The strip down the middle of a rover's deck comes off for service and carries the payload. Datum: its middle, x across, y to the rear.

- Opening between the fixed covers: 167 mm. Frame length: 706 mm.
- M4 thumb screws, with heads 6.5 mm high, into the frame at x = ±68, y = ±108 and ±320. A cross member runs under y = 108.
- Payload: 4 kg, also on a 20° slope, on a base 300 mm across and 200 mm long that stands on feet 10 mm high. Four M5 screws on a 100 mm square reach up to 8 mm below the deck. No dust may enter there when they are out.
- A stop button (M16) must stay clear of the payload.
- A breathing vent (M12) at y = -25 and an antenna (M6) at y = -190, both on the centre line.
- Lifted off by hand. Six a year.

The payload decides this sheet. I centre its square on y = 108, so the four screws straddle the thumb-screw row and the cross member beneath. Half of the 39 N then bears 50 mm to each side of that row. In a section of 166 x 1.5 mm this makes about 16 MPa, so a flat sheet of aluminium 5052-H32 is enough.

The payload holes are 6.4 mm, for blind clinch nuts that sit flush on top and stay shut below.

The payload's base covers the two thumb screws at y = 108. Its feet hold it 3.5 mm above their heads, but no hand reaches them there: the payload is unscrewed before the strip comes off.

The payload's base ends at y = 208. The stop button's 16.2 mm hole is at y = 290, well behind it and within reach. Vent and antenna get 12.2 and 6.2 mm holes.

The strip is 166 mm wide, half a millimetre clear of each cover, and 706 mm long. It is laser-cut, chamfered 0.3 mm round both faces because it is handled, and anodised. The eight thumb-screw holes are 4.5 mm.

CAD program (FreeCAD, mm):

```python
"""Hatch."""

import FreeCAD as App
import Part
from FreeCAD import Vector

CLEAR = {3: 3.4, 4: 4.5, 5: 5.5}  # clearance holes
CLINCH = {4: (5.4, 7.9), 5: (6.4, 8.7)}  # shank and body of self-clinching nuts
BOX_L = 706
SKIN = 1.5
SCREW_PITCH = 80
END_ROW = 4 * SCREW_PITCH
THUMB_X = 68
CROSS_ROW = 108
HATCH_W = 166
PANEL_CORNER = 2
EDGE_BREAK = 0.3  # on the box's cut edges that a hand meets
PAYLOAD_Y = CROSS_ROW
PAYLOAD_PITCH = 100
VENT_Y, ANTENNA_Y = -25, -190
VENT_HOLE, ANTENNA_HOLE = 12.2, 6.2
STOP_Y, STOP_HOLE = 290, 16.2  # at the hatch's rear end, clear of the payload


def both(values):
    return [s * v for s in (-1, 1) for v in values]


NUT5 = CLINCH[5][0]
INNER_ROWS = both([CROSS_ROW, END_ROW])
PAYLOAD_NUTS = [(x, PAYLOAD_Y + y) for x in both([PAYLOAD_PITCH / 2]) for y in both([PAYLOAD_PITCH / 2])]
THUMB_SCREWS = [(x, y) for x in both([THUMB_X]) for y in INNER_ROWS]
HATCH_HOLES = [*((*p, CLEAR[4]) for p in THUMB_SCREWS), *((*p, NUT5) for p in PAYLOAD_NUTS), (0, STOP_Y, STOP_HOLE), (0, VENT_Y, VENT_HOLE), (0, ANTENNA_Y, ANTENNA_HOLE)]
width = HATCH_W
holes = HATCH_HOLES
t = SKIN

sheet = Part.makeBox(width, BOX_L, t, Vector(-width / 2, -BOX_L / 2, 0))
sheet = sheet.makeFillet(PANEL_CORNER, [e for e in sheet.Edges if e.BoundBox.ZLength > t / 2])
sheet = sheet.makeChamfer(EDGE_BREAK, [e for e in sheet.Edges if e.BoundBox.ZLength < t / 2])
sheet = sheet.cut([Part.makeCylinder(d / 2, t + 2, Vector(x, y, -1)) for x, y, d in holes])

result = sheet
Part.show(result)
```
